A platform rocks 2 degrees to either side on one horizontal pivot, where a 60 mm long yoke with a 22 mm slot straddles a fixed 20 mm beam. Both are of S355 and bored 20 mm, and the joint carries up to 8 kN across its axis. It moves only when a fitter sets the tilt, must never clamp the yoke or work loose, and is secured with an M16 lock nut over a 3 mm washer; 400 tables a year need one each.

An ordinary bolt would pinch the yoke's legs together when its nut is tightened. This one has a shoulder: the 20 mm shank is 60.5 mm long, so the washer locks against the step and leaves the 60 mm yoke 0.5 mm of end play.

At 8 kN the beam's bore sees 8,000 / (20 x 20) = 20 MPa, modest for a slow dry joint, and each of the two shear planes 13 MPa. The shank is 0.06 mm under size so that it turns freely.

The steel is quenched and tempered 42CrMo4, harder than the bores it rubs in, so wear doesn't start on the bolt. It is turned and milled complete from treated bar and blackened, with no later heat treatment to bend it. A 30 mm head, 7 mm thick, bears on the yoke, and 25 mm beyond the shoulder takes washer and nut. Were the head left round, nothing would hold the bolt while the lock nut is driven, and the shank would turn with the nut. So the head has two milled flats, 27 mm apart, for a spanner.

The model, in FreeCAD:

```python
"""Roll bolt."""

import FreeCAD as App
import Part
from FreeCAD import Vector

WASHER_SEAT = 1.5  # centres the washer at the foot of a thread
RUN = 0.06
END_PLAY = 0.25
ROLL_PIN = 20
YOKE = (60, 40, 92)
HEAD, HEAD_T, FLATS = 30, 7, 27  # a spanner on the flats holds the bolt while its nut is driven
PITCH = {4: 0.7, 5: 0.8, 6: 1, 8: 1.25, 10: 1.5, 16: 2, 20: 2.5, 24: 3}


def threaded_end(thread, shoulder, tip):
    """From a shoulder up: a seat for the washer, a relief, the thread and its chamfer."""
    depth, seat = 0.8 * PITCH[thread], shoulder + WASHER_SEAT
    core, relief = thread - 2 * depth, seat + 2 * depth
    return [(thread, shoulder), (thread, seat), (core, seat), (core, relief), (thread, relief), (thread, tip - depth), (core, tip), (0, tip)]


def bolt_section(d, grip, head, k, thread, length, ground=False):
    """A headed axle whose shank rises from z = 0 to a shoulder; a ground one has a relief under its head."""
    relief = [(d - 0.6, 0), (d - 0.6, 2), (d - RUN, 2)] if ground else [(d - RUN, 0)]
    return [(0, -k), (head - 2, -k), (head, 1 - k), (head, 0), *relief, (d - RUN, grip), *threaded_end(thread, grip, grip + length)]


ROLL_GRIP = YOKE[0] + 2 * END_PLAY
ROLL_BOLT = bolt_section(ROLL_PIN, ROLL_GRIP, HEAD, HEAD_T, 16, 25)
section = ROLL_BOLT
beside_flats = [
    Part.makeBox(HEAD, HEAD - FLATS, 2 * HEAD_T, Vector(-HEAD / 2, y - (HEAD - FLATS) / 2, -1.5 * HEAD_T))
    for y in (-HEAD / 2, HEAD / 2)
]

# the section lies in the YZ plane, so a flat takes away the seam of the head
points = [Vector(0, d / 2, z) for d, z in section]
profile = Part.Face(Part.makePolygon(points + points[:1]))
result = profile.revolve(Vector(0, 0, 0), Vector(0, 0, 1), 360).cut(beside_flats)
Part.show(result)
```
